This panel closes the back of a benchtop cabinet and carries its connections. Positions are (x from the centre line, positive to the right as seen from the front, height above the bench), in mm.

- M4 nuts in the chassis: x ±60 and ±190 at 37 and 405 high; (92, 450) and (92, 680).
- Fan, 120 square, holes 105 apart, with a wire guard outside on the same screws: (-80, 630). It draws 120 m³/h, which must enter below the deck at 392.
- IEC inlet (175, 660), screws 42 apart; IEC outlet (175, 600), screws 40 apart; data socket, 23.4 body (175, 130), screws at (165.5, 142) and (184.5, 118).
- Pump flange, 40 across: (0, 66). Gas unions, 11.1 thread: (80, 76) and (130, 76). Air union, 14 thread: (-105, 76).
- An M4 earth stud at (135, 530).
- Covers fasten with M4 screws 29 in front of the rear face: 60 and 170 high on each side, x ±150 and ±216 on top. The sides' inner faces are at x ±228.5 and the top's underside at 728.

We build 150 a year.

One folded sheet can hold every connection and also anchor the covers. I use 1.5 mm 5052, laser cut and powder coated, with flanges 40 deep turned forward along the top and both sides. The flanges stiffen the panel, and eight pressed-in nuts in them take the cover screws, so all of those are reached from the rear end. The covers are earthed through these screws, so the powder coat must stay off the holes for the eight nuts and the earth stud.

Air enters through 46 slots of 5 x 60 in two rows, at 230 and 305 high, well below the deck. Together they open about 13,500 mm², more than the 10,200 of the fan's 114 hole, so the inlet is not the narrowest place. Slots only 5 wide also keep fingers out.

The pump flange passes through a 44 hole with 2 mm all round, so the panel does not load the vacuum line. Threaded unions get 0.4 mm of play. The two IEC cut-outs are alike, 32.6 x 24.8. The outline is 456.6 wide, which leaves 0.2 mm for paint beside each cover.

The part in FreeCAD (millimetres):

```python
"""Rear panel."""

import math

import FreeCAD as App
import Part
from FreeCAD import Vector

X, Z = Vector(1, 0, 0), Vector(0, 0, 1)
INWARD = Vector(0, -1, 0)
BOTH = (-1, 1)
CLEARANCE = {3: 3.4, 4: 4.5, 5: 5.5, 6: 6.6}
CLINCH_HOLE = {4: 5.4, 6: 8.7}
UNION_THREAD = (11.1, 1.27)
AIR_THREAD = (14, 1)
BULKHEAD_PLAY = 0.4
CAB_W, CAB_D, PAN_TOP = 460, 610, 728
SKIN = 1.5
PAINT_GAP = 0.2
PAN_X, PAN_LIP = CAB_W / 2 - SKIN - PAINT_GAP, 40
REAR_LOW = 20
BASE_ROW = 37
DECK_ROW = 405
REAR_XS = (-190, -60, 60, 190)
COVER_SCREW_X = 150
LAP_SCREW_X = 216
COVER_SCREW_Y = 581
COVER_SCREW_ZS = (60, 170)
INLET_SLOT, INLET_SLOTS = (5, 60), [(14 * k, z) for k in range(-11, 12) for z in (230, 305)]
FAN_Z = 630
FAN_PITCH = 105
FAN_HOLE = 114
PORT_X = 105
KF = {16: (30, 17.2, 20, 16), 25: (40, 26.2, 28, 24)}  # ISO 2861: outside, recess, neck, bore
LINE_Z = 66
PUMP_PORT_HOLE = KF[25][0] + 4
GAS_Z, GAS_PITCH = 76, 50
AIR_X = -105
GAS_XS = [PORT_X + s * GAS_PITCH / 2 for s in BOTH]
MATCH_X = -80
CONTROL_HOLE = 92
CONTROL_REAR_ZS = (450, 680)
SOCKET_X, INLET_Z, OUTLET_Z, DATA_Z = 175, 660, 600, 130
INLET_PITCH, OUTLET_PITCH, DATA_HOLES = 42, 40, ((-9.5, 12), (9.5, -12))
IEC_CUTOUT, DATA_CUTOUT = (32.6, 24.8, 1), 24
REAR_BOND = (135, 530)
REAR_SCREWS = [(x, z) for z in (BASE_ROW, DECK_ROW) for x in REAR_XS] + [(CONTROL_HOLE, z) for z in CONTROL_REAR_ZS]
FAN_SCREWS = [(MATCH_X + i * FAN_PITCH / 2, FAN_Z + j * FAN_PITCH / 2) for i in BOTH for j in BOTH]
SOCKET_SCREWS = [(SOCKET_X + s * p / 2, z) for p, z in ((INLET_PITCH, INLET_Z), (OUTLET_PITCH, OUTLET_Z)) for s in BOTH] + [(SOCKET_X + x, DATA_Z + z) for x, z in DATA_HOLES]


def upright(points, y):
    """Points (x, z) at one depth."""
    return [Vector(x, y, z) for x, z in points]


def rods(d, places, way, length):
    return [Part.makeCylinder(d / 2, length, p, way) for p in places]


def pads(w, h, r, places, depth):
    """Round-cornered prisms into the panel, w along x."""
    prisms = []
    for p in places:
        box = Part.makeBox(w, depth, h, p + Vector(-w / 2, -depth, -h / 2))
        corners = [e for e in box.Edges if e.BoundBox.YLength > depth / 2]
        prisms.append(box.makeFillet(r, corners))
    return prisms


def slots(size, places, depth):
    """Upright round-ended prisms into the panel."""
    r, half = size[0] / 2, size[1] / 2
    straight = half - r
    prisms = []
    for p in places:
        a, b = p + Vector(r, 0, -straight), p + Vector(r, 0, straight)
        c, d = p + Vector(-r, 0, straight), p + Vector(-r, 0, -straight)
        outline = Part.Wire([
            Part.LineSegment(a, b).toShape(),
            Part.Arc(b, p + Vector(0, 0, half), c).toShape(),
            Part.LineSegment(c, d).toShape(),
            Part.Arc(d, p + Vector(0, 0, -half), a).toShape(),
        ])
        prisms.append(Part.Face(outline).extrude(INWARD * depth))
    return prisms


def lip(a, b, out, up, height, t):
    """A square flange; a to b is where the flat's outer face ends, and height is measured from that face."""
    def at(u, v):
        return a + out * u + up * v

    k = math.sqrt(0.5)
    section = Part.Wire([
        Part.Arc(at(0, 0), at(2 * t * k, 2 * t * (1 - k)), at(2 * t, 2 * t)).toShape(),
        Part.LineSegment(at(2 * t, 2 * t), at(2 * t, height)).toShape(),
        Part.LineSegment(at(2 * t, height), at(t, height)).toShape(),
        Part.LineSegment(at(t, height), at(t, 2 * t)).toShape(),
        Part.Arc(at(t, 2 * t), at(t * k, t * (2 - k)), at(0, t)).toShape(),
        Part.LineSegment(at(0, t), at(0, 0)).toShape(),
    ])
    return Part.Face(section).extrude(b - a)


def pan(low):
    """An upright panel with its face at y = 0, and flanges at the top and both sides."""
    x, top = PAN_X - 2 * SKIN, PAN_TOP - 2 * SKIN
    flat = Part.makeBox(2 * x, SKIN, top - low, Vector(-x, -SKIN, low))
    lips = [lip(Vector(s * x, 0, low), Vector(s * x, 0, top - 0.5), X * s, INWARD, PAN_LIP, SKIN) for s in BOTH]
    lips.append(lip(Vector(0.5 - x, 0, top), Vector(x - 0.5, 0, top), Z, INWARD, PAN_LIP, SKIN))
    return flat.multiFuse(lips).removeSplitter()


panel = pan(REAR_LOW)
cuts = rods(CLEARANCE[4], upright(REAR_SCREWS + FAN_SCREWS, 0), INWARD, SKIN)
cuts += rods(CLEARANCE[3], upright(SOCKET_SCREWS, 0), INWARD, SKIN)
cuts += rods(4, upright([REAR_BOND], 0), INWARD, SKIN)
cuts += rods(FAN_HOLE, [Vector(MATCH_X, 0, FAN_Z)], INWARD, SKIN)
cuts += rods(PUMP_PORT_HOLE, [Vector(0, 0, LINE_Z)], INWARD, SKIN)
cuts += rods(UNION_THREAD[0] + BULKHEAD_PLAY, [Vector(x, 0, GAS_Z) for x in GAS_XS], INWARD, SKIN)
cuts += rods(AIR_THREAD[0] + BULKHEAD_PLAY, [Vector(AIR_X, 0, GAS_Z)], INWARD, SKIN)
cuts += rods(DATA_CUTOUT, [Vector(SOCKET_X, 0, DATA_Z)], INWARD, SKIN)
cuts += pads(*IEC_CUTOUT, [Vector(SOCKET_X, 0, z) for z in (INLET_Z, OUTLET_Z)], SKIN)  # IEC 60320 C20 and C13
cuts += slots(INLET_SLOT, upright(INLET_SLOTS, 0), SKIN)
y = COVER_SCREW_Y - CAB_D
cuts += rods(CLINCH_HOLE[4], [Vector(-PAN_X, y, z) for z in COVER_SCREW_ZS], X, 2 * PAN_X)
cuts += rods(CLINCH_HOLE[4], [Vector(s * x, y, PAN_TOP - SKIN) for x in (COVER_SCREW_X, LAP_SCREW_X) for s in BOTH], Z, SKIN)

result = panel.cut(cuts).removeSplitter()
Part.show(result)
```
